A cargo drone stands on splayed tubular legs, and a cross brace stops each pair from spreading. This part joins a brace to a leg that must not be drilled there.
- Leg: round tube, 25 mm outside.
- Brace: its end is pressed to a flat 3 mm thick and 31 mm wide, with a 6.6 mm hole 11 mm from the end. The hole's centre lies 31 mm from the leg's axis.
- The brace runs 15° off square to the leg, in the plane of its flat.
- Pull in a hard landing: 600 N along the brace.
- Joined on the line with an M6 bolt and hand tools; its height on the leg is set at assembly.
- Mud, rain and fertiliser dust; 12,000 a year.

One M6 bolt can do both jobs: grip the leg and hold the brace. So the part is a ring with two ears, and the brace's flat goes between them.

The shape is constant along the leg, so it is a 30 mm slice of a 6063-T6 extrusion, drilled, reamed and then slit. The ring has a 25.3 mm bore and a 3.5 mm wall, and the ears are 3.5 mm too. The slit is 6 mm for a 3 mm flat: the brace slips in, and the remaining 3 mm closes on the leg as the bolt is tightened.

Because the brace is 15° off square, 600 × sin 15° = 155 N of its pull acts along the leg, and friction over the 30 mm length has to hold it. With the bolt 31 mm out, the turned corner of the flat still passes about 4 mm from the leg.

The slit is so wide because the ring must grip every leg. Its mean radius is 14.4 mm, so a slit of 3.4 mm, which just lets the flat in, would close by 0.4 mm at the bolt and take only 0.4 × 14.4 / (31π) = 0.06 mm off the ring's diameter, while an extruded bore varies by about ±0.25 mm and the leg by about ±0.1 mm. A loose ring is pressed on the leg only by the pull itself, 600 × cos 15° = 580 N; at a friction of 0.15 that holds 87 N of the 155 N, so the collar would slide up and the legs spread.

So the bore is extruded at 24.8 mm and reamed to 25 A9 (25.30 to 25.35 mm). With 0.1 to 0.2 mm of paint on its diameter the leg measures 25.0 to 25.3 mm, so the collar slips over it with 0.35 mm of play at the most, and the 3 mm that closes takes up 3 × 14.4 / (31π) = 0.44 mm. The ears' tips touch the flat a little sooner, but the bolt sits between them and the ring and pulls on.

Once the ring is tight, the ears bend until they pinch the flat, and stay bent: by up to 1.5 mm each on the largest leg. That takes about 1 kN, which an M6 bolt gives easily, while 155 / (2π × 0.15) = 164 N of tension in the ring is enough to hold the 155 N.

The part in build123d (millimetres):

```python
"""Leg collar."""

import math
from collections import namedtuple
from functools import cache
from build123d import *

LEG_D = 25
COLLAR_L, COLLAR_WALL, COLLAR_EAR, COLLAR_SLIT = 30, 3.5, 31, 6  # the slit closes on the brace's 3 mm flat
COLLAR_BORE = LEG_D + 0.3  # extruded at 24.8, then reamed to 25 A9 to slip over the painted leg
DRAFT = 1  # on mouldings
REAM_STOCK = 0.2
PITCH = {3: 0.5, 4: 0.7, 5: 0.8, 6: 1, 8: 1.25}
CLEAR = {3: 3.4, 4: 4.5, 5: 5.5, 6: 6.6, 8: 8.4}
UP = (Align.CENTER, Align.CENTER, Align.MIN)
Y = Vector(0, 1, 0)
Z = Vector(0, 0, 1)
Bore = namedtuple("Bore", "at along d depth kind", defaults=["drill"])


def lean(height, draft=DRAFT):
    return abs(height) * math.tan(math.radians(draft))


def at(point, z=Z, x=None):
    return Location(Plane(origin=Vector(point), x_dir=x, z_dir=z))


def drill(holes):
    for hole in holes:
        with Locations(at(hole.at, hole.along)):
            Cylinder(hole.d / 2, hole.depth, align=UP, mode=Mode.SUBTRACT)
            if hole.kind == "blind tap":
                Cylinder((hole.d - PITCH[hole.d]) / 2, hole.depth + 2 * PITCH[hole.d], align=UP, mode=Mode.SUBTRACT)
            if hole.kind == "blind":
                with Locations((0, 0, hole.depth)):
                    Cone(hole.d / 2, 0, lean(hole.d / 2, 31), align=UP, mode=Mode.SUBTRACT)
            if hole.kind == "blind ream":
                Cylinder((hole.d - REAM_STOCK) / 2, hole.depth + 1, align=UP, mode=Mode.SUBTRACT)


COLLAR_HOLE = Bore((COLLAR_EAR, COLLAR_SLIT / 2 + COLLAR_WALL, 0), -Y, CLEAR[6], COLLAR_SLIT + 2 * COLLAR_WALL)


@cache
def collar_section(slit=True):
    with BuildSketch() as section:
        Circle(COLLAR_BORE / 2 + COLLAR_WALL)
        Rectangle(COLLAR_EAR + 10, COLLAR_SLIT + 2 * COLLAR_WALL, align=(Align.MIN, Align.CENTER))
        fillet(section.vertices(), 2)
        Circle(COLLAR_BORE / 2, mode=Mode.SUBTRACT)
        if slit:
            Rectangle(COLLAR_EAR + 10, COLLAR_SLIT, align=(Align.MIN, Align.CENTER), mode=Mode.SUBTRACT)
    return section.sketch


@cache
def make_leg_collar():
    with BuildPart() as collar:
        extrude(collar_section(), COLLAR_L / 2, both=True)
        drill([COLLAR_HOLE])
    return collar.part


result = make_leg_collar()
```
